At the tip of a drone's boom, this piece swivels on a ball, carries a sprung ultrasonic probe and lands flat on steel at z 62, with z forward from the ball's centre. The ball's neck, 9 mm across, ends at z 19 and has a key slot on its +y side at z 14.5; a 21 mm sphere round the ball must clear at 15 degrees of tilt, and a 25 mm sleeve presses on the rear face at z 0 with 11 N. The probe's holder has a 12 mm shank from z 33 and a 20 × 8 mm lip ending at z 63; it slides back 5 mm against a 10 mm spring, 12 mm long, and has a keyway on its +y side for a fixed key at z 35.5. The probe's cable runs back through the middle, and its 5.8 mm plug must pass. An M5 switch stands at y −16, four 8 × 8 mm sponge pads land first, and a 3 mm gel nozzle enters from +x. The wall may push with 47 N on one edge; 30 are needed a year.

The guard joins many small bores to a wide landing ring, so it is powder printed in PA12, lying on its rim.

The rim is 106 mm across. At its edge, 2.5 N is enough to overcome the sleeve's centring moment of about 130 N mm, so the head squares itself early. An edge landing makes 47 N × 53 mm = 2.5 N m, carried by four ribs that are 4 mm thick and deepest at the hub. The four windows between them save mass.

At the rear, a 22.5 mm cup clears the sphere by 0.75 mm. The neck's end bears on the floor of its bore, so the key screw only retains it. The holder runs in a 12.5 mm bore with a groove for a foam wiper against gel. M4 inserts take both key screws and an M5 insert the switch. The pads sit 5 mm deep at 46 mm radius, in line with the ribs, and stand 3 mm proud.

CAD program (CadQuery, mm):

```python
"""Guard."""

import math
import cadquery as cq

BOND = 0.3  # play on diameter in a printed socket: more than the printer's 0.25
SLIDE = 0.5  # play of what slides or lies loose in a printed piece
LEAD_IN = 0.5
LONG_INSERT = 8
KEY_D = 2.5
KEY_L = 12
KEY_POINT = 4
NECK_D = 9
NECK_TO = 19
NECK_KEY_Z = 14.5
LEAD_BORE = 6.8
NOSE_D = 21  # the sphere that ends the boom's socket round the ball
CENTRING_D = 25
GUARD_D, GUARD_HUB, GUARD_CUP, RIM_Z, RIM_T, RIM_W, RIM_DEEP = 106, 22, NOSE_D + 1.5, 62, 3, 3, 4.5
RIB_FROM, RIB_T, RIB_BLEND, SPOKE_W, WINDOW_R = 2, 4, 6, 6, (10, 17)
PAD_D = 8
PAD_SUNK = 5
PAD_R = 46
HOLDER_D, HOLDER_FROM, PROBE_KEY_Z, PROBE_STROKE, KEYWAY_DEEP = 12, 33, 35.5, 5, 1.8
LIP_D = 20
LIP_L = 8
LIP_SUNK = 0.5
PROUD = 1.5
PROBE_SPRING = dict(wire=0.7, outer=10, active_coils=5, free_length=20, fitted_length=12)
WIPER_Z = 43
WIPER_GROOVE = 18
WIPER_T = 3
SWITCH_Y = -16
SWITCH_D = 5
SWITCH_BOSS = (11, 12)
NOZZLE_D = 3
FACE_Z = RIM_Z + PROUD
HOLDER_TO = FACE_Z - LIP_SUNK
HUB_TO = HOLDER_TO - LIP_L - PROBE_STROKE - 1
PROBE_SEAT = HOLDER_FROM - PROBE_SPRING["fitted_length"]


def facing(point, way):
    """A place whose z axis points that way."""
    return cq.Plane(origin=point, xDir=(1, 0, 0), normal=way)


def sin(angle):
    return math.sin(math.radians(angle))


def cos(angle):
    return math.cos(math.radians(angle))


NECK_KEY = facing((0, LEAD_BORE / 2 + 0.2 + KEY_L, NECK_KEY_Z), (0, 1, 0))
PROBE_KEY = facing((0, HOLDER_D / 2 - KEYWAY_DEEP + 0.3 + KEY_L, PROBE_KEY_Z), (0, 1, 0))
PADS = [(PAD_R * cos(a), PAD_R * sin(a)) for a in range(45, 360, 90)]


def level(z, y=0):
    """A place that faces up at a height."""
    return facing((0, y, z), (0, 0, 1))


def rod(place, d, length, points=((0, 0),)):
    """Round rods that end at a place, for bosses and for flat holes."""
    return cq.Workplane(place).pushPoints(list(points)).circle(d / 2).extrude(-length)


def turned(points):
    """Revolves a profile of (radius, z) about z."""
    return cq.Workplane("XZ").polyline(points).close().revolve(360, (0, 0, 0), (0, 1, 0))


def cross(width, height):
    """Two bars that cross on the z axis, along the diagonals."""
    bars = cq.Workplane().rect(GUARD_D, width).extrude(height)
    bars = bars.union(cq.Workplane().rect(width, GUARD_D).extrude(height))
    return bars.rotate((0, 0, 0), (0, 0, 1), 45)


def corners(body, nearest, farthest):
    """The upright edges between two distances from the z axis, without the seams of the round walls."""
    return body.edges("|Z").filter(
        lambda e: nearest < math.hypot(e.Center().x, e.Center().y) < farthest and abs(e.Center().y) > 1
    )


def guard_ribs(top, blend):
    """Four ribs that sweep from the hub's rear end out to the rim, up to a height."""
    r, plate, root = GUARD_D / 2, RIM_Z - RIM_T, (CENTRING_D / 2, RIB_FROM)
    run, rise = r - 1 - root[0], plate - root[1]
    sag = 3 / math.hypot(run, rise)
    middle = (root[0] + run / 2 - sag * rise, root[1] + rise / 2 + sag * run)
    sweep = (
        cq.Workplane("XZ")
        .moveTo(0, RIB_FROM)
        .lineTo(*root)
        .threePointArc(middle, (r - 1, plate))
        .lineTo(r - 1, RIM_Z)
        .lineTo(0, RIM_Z)
        .close()
        .revolve(360, (0, 0, 0), (0, 1, 0))
    )
    star = cross(RIB_T, top)
    if blend:
        star = star.union(cq.Workplane().circle(GUARD_HUB / 2).extrude(top))
        star = corners(star, 0, r / 2).fillet(blend)
    return sweep.intersect(star)


r, hub_r, cup_r, plate = GUARD_D / 2, GUARD_HUB / 2, CENTRING_D / 2, RIM_Z - RIM_T
windows = cq.Workplane().circle(r - RIM_W).circle(hub_r + 3).extrude(RIM_Z).cut(cross(SPOKE_W, RIM_Z))
windows = corners(windows, 0, r / 2).fillet(WINDOW_R[0])
windows = corners(windows, r - 2 * RIM_W, r).fillet(WINDOW_R[1])

guard = (
    rod(level(RIM_Z), GUARD_D, RIM_T)
    .edges(">Z")
    .fillet(1)
    .cut(windows)
    .union(turned([(r - RIM_W, plate), (r - RIM_W, RIM_Z - RIM_DEEP), (r, RIM_Z - RIM_DEEP), (r, plate)]))
    .union(
        turned(
            [(0, 0), (cup_r, 0), (cup_r, 6), (hub_r, 9), (hub_r, HUB_TO - 2.5), (hub_r - 2.5, HUB_TO), (0, HUB_TO)]
        )
    )
    # the ribs and the pads' bosses reach halfway into the plate
    .union(guard_ribs(plate + RIM_T / 2, 0))
    .union(guard_ribs(HUB_TO - 2.5, RIB_BLEND))
    .union(rod(level(RIM_Z, SWITCH_Y), *SWITCH_BOSS))
    .union(rod(level(plate + RIM_T / 2), PAD_D + 3, PAD_SUNK + 1.5 - RIM_T / 2, PADS))
    .union(rod(PROBE_KEY, 9, 8))
    .union(rod(NECK_KEY, 9, 8))
)
guard = (
    guard.cut(cq.Workplane().sphere(GUARD_CUP / 2))
    .cut(rod(level(RIM_Z), LIP_D + 2 * SLIDE, RIM_Z - HUB_TO))
    # the nozzle passes here
    .cut(cq.Workplane(origin=(hub_r, 0, plate)).rect(hub_r, NOZZLE_D + 2).extrude(RIM_T))
)

holder_r = (HOLDER_D + SLIDE) / 2
guard = (
    guard.cut(
        turned(
            [
                (0, PROBE_SEAT),
                (holder_r, PROBE_SEAT),
                (holder_r, HUB_TO - LEAD_IN),
                (holder_r + LEAD_IN, HUB_TO),
                (0, HUB_TO),
            ]
        )
    )
    .cut(rod(level(WIPER_Z + WIPER_T), WIPER_GROOVE, WIPER_T))
    .cut(rod(level(NECK_TO), NECK_D + BOND, NECK_TO))
    .cut(cq.Workplane().circle(LEAD_BORE / 2).extrude(200, both=True))
    .cut(rod(level(RIM_Z, SWITCH_Y), SWITCH_D + 1, LONG_INSERT + SLIDE))
    .cut(rod(level(RIM_Z, SWITCH_Y), SWITCH_D + SLIDE, SWITCH_BOSS[1]))
    .cut(rod(level(RIM_Z), PAD_D + SLIDE, PAD_SUNK, PADS))
    .cut(rod(PROBE_KEY, 5, KEY_L - 1))
    .cut(rod(NECK_KEY, 5, KEY_L - KEY_POINT + SLIDE))
    .cut(rod(NECK_KEY, KEY_D + BOND, KEY_L))
)

result = guard
```
